This plate closes the cable opening at the back of a robot's base and carries everything that plugs in there. Positions are x, y in mm from its centre, seen from outside, with x to the left and y down.

The base offers a flat rim round a window of 336 by 92, with M6 threads at (±180, ±55) and (0, ±55); a gasket 1 mm thick lies between. The gasket measures 380 by 128, and the flat rim reaches past it on all sides.

Outside sit a power socket at (-76, 0), with M4 screws on 130 by 32 and a body of 105 by 34 passing through, and a signal socket at (25, 0), turned upright, with screws on 70 by 32 and a body of 45 by 34. An M16 air union goes at (-154, 33). Inside, a circuit board hangs on four pressed-in standoffs with 4.2 mm shanks, at (108 ± 50, ±35). Their M3 bores run right through to the outside, and the board earths the cables' screens to the panel.

Fitters push and pull heavy plugs, and coolant splashes the face. 2,000 a year.

A flat plate does the whole job, so I laser-cut it from mild steel and powder-coat it against the coolant. The M4 threads and the standoff holes are plugged while it is coated, so that they keep their size and the screws and standoffs touch bare steel, which the earth needs.

The thickness is 4 mm. The socket screws thread straight into it, and 4 mm gives an M4 screw 5.7 turns, so the sockets need no nuts behind the panel. It also keeps the rim flat on the gasket between screws 180 mm apart when a plug is pulled.

The outline matches the 380 by 128 gasket, with 8 mm corners. The socket openings are 109 by 35 and 49 by 35, which leaves each body 2 mm of play at either end and still leaves metal for the screws. The air union gets a 16.5 mm hole and the rim screws 6.6 mm. Four 4.2 mm holes take the standoffs; they are reamed, because a press fit needs a truer hole than the laser leaves. The standoffs' bores are open to the splashed face: the board's screws end 3.6 mm short of it, and coolant would creep along the threads to the board. So once the board is screwed on, each bore is degreased and filled flush from outside with oil-resistant, neutral-curing silicone, from the screw's end outward so that no air stays under it. It cures before the panel goes into use, and is renewed whenever a board screw has been out. The outer edge has a 0.5 mm chamfer for the hands that fit it.

The model, in build123d:

```python
"""Connector panel."""

import math
from collections import namedtuple
from build123d import *

Bolts = namedtuple("Bolts", "size length grip places")  # places lie on the joint face, +z toward the head
WAYS = {"+X": (1, 0, 0), "-X": (-1, 0, 0), "+Y": (0, 1, 0), "-Y": (0, -1, 0), "+Z": (0, 0, 1), "-Z": (0, 0, -1)}
HERE = Location()


def facing(way, x=0, y=0, z=0):
    """A place whose own z axis points that way."""
    return Plane((x, y, z), x_dir=WAYS["+Y" if "X" in way else "+X"], z_dir=WAYS[way]).location


def up(z):
    return Pos(0, 0, z)


def turn(angle):
    return Rot(0, 0, angle)


def grid(x, y):
    return [(i * x / 2, j * y / 2) for i, j in ((1, 1), (-1, 1), (-1, -1), (1, -1))]


def box(x0, x1, y0, y1, r=0):
    return [(x0, y0, r), (x1, y0, r), (x1, y1, r), (x0, y1, r)]


def bolts(size, length, grip, face, points):
    return Bolts(size, length, grip, [face * Pos(x, y) for x, y in points])


LEAD = 0.5
CLEARANCE = {3: 3.4, 4: 4.5, 5: 5.5, 6: 6.6, 8: 9, 10: 11, 12: 13.5, 16: 17.5, 20: 24}
PANEL = 4
PANEL_OUTLINE = box(-190, 190, -64, 64, 8)
PANEL_BOLTS = bolts(6, 12, PANEL, HERE, grid(360, 110) + [(0, 55), (0, -55)])
POWER_AT, SIGNAL_AT, AIR_AT, BOARD_AT = Pos(-76, 0, PANEL), Pos(25, 0, PANEL) * turn(90), Pos(-154, 33, PANEL), Pos(108, 0)
POWER_SPAN, SIGNAL_SPAN = 130, 70  # between the screws of heavy-duty housings, sizes 24 B and 6 B
SOCKETS = [(POWER_SPAN, POWER_AT), (SIGNAL_SPAN, SIGNAL_AT)]
SOCKET_BOLTS = Bolts(4, 10, 5, [place * Pos(x, y) for span, place in SOCKETS for x, y in grid(span, 32)])
AIR_HOLE = 16.5
BOARD_THICK = 1.6
BOARD_HOLES = grid(100, 70)
STANDOFF = 8  # the bores run through, and are filled with silicone from outside once the board is on
BOARD_BOLTS = bolts(3, 6, BOARD_THICK, BOARD_AT * facing("-Z", z=PANEL - STANDOFF), BOARD_HOLES)


def outline(corners):
    """A face through corners (x, y) or (x, y, radius)."""
    points, ends = [Vector(c[0], c[1]) for c in corners], []
    for k, corner in enumerate(corners):
        p, r = points[k], corner[2] if len(corner) > 2 else 0
        a, b = (points[k - 1] - p).normalized(), (points[(k + 1) % len(points)] - p).normalized()
        half = math.radians(a.get_angle(b)) / 2
        ends.append((p + a * (r / math.tan(half)), p + (a + b).normalized() * (r / math.sin(half) - r), p + b * (r / math.tan(half))) if r else (p,))
    rim = []
    for end, following in zip(ends, ends[1:] + ends[:1]):
        rim += [Edge.make_three_point_arc(*end)] if len(end) > 1 else []
        rim.append(Edge.make_line(end[-1], following[0]))
    return Face(Wire(rim))


def slab(corners, z0, z1, place=HERE, taper=0, mode=Mode.ADD):
    """Extrudes an outline from z0 to z1 of the place."""
    sketch = outline(corners) if isinstance(corners, list) else corners
    extrude(place * up(z0) * sketch, abs(z1 - z0), place.z_axis.direction * (1 if z1 > z0 else -1), taper=taper, mode=mode)


def boss(d, z0, z1, place=HERE, mode=Mode.ADD):
    with Locations(place * up((z0 + z1) / 2)):
        Cylinder(d / 2, abs(z1 - z0), mode=mode)


def pierce(d, z0, z1, place=HERE):
    boss(d, z0, z1, place, Mode.SUBTRACT)


def sink(profile, places):
    """Cuts one turned shape at each place."""
    tool = Solid.revolve(Plane.XZ * outline(profile), 360, Axis.Z)
    add([place * tool for place in places], mode=Mode.SUBTRACT)


def tap_through(pattern, depth):
    sink(box(0, pattern.size / 2, -depth, 0), pattern.places)


def spots(places, d):
    return [(p.position.X, p.position.Y, d) for p in places]


STANDOFF_SHANK = 4.2
PANEL_HOLES = spots(PANEL_BOLTS.places, CLEARANCE[6]) + spots([AIR_AT], AIR_HOLE)
PANEL_WINDOWS = [(box(10.5 - span / 2, span / 2 - 10.5, -17.5, 17.5, 2), place * up(-PANEL)) for span, place in SOCKETS]

with BuildPart() as part:
    slab(PANEL_OUTLINE, 0, PANEL)
    chamfer(part.edges().group_by(Axis.Z)[-1], LEAD)
    for window, place in PANEL_WINDOWS:
        slab(window, 0, PANEL, place, mode=Mode.SUBTRACT)
    for x, y, d in PANEL_HOLES + spots(BOARD_BOLTS.places, STANDOFF_SHANK):
        pierce(d, 0, PANEL, Pos(x, y))
    tap_through(SOCKET_BOLTS, PANEL)

result = part.part
```
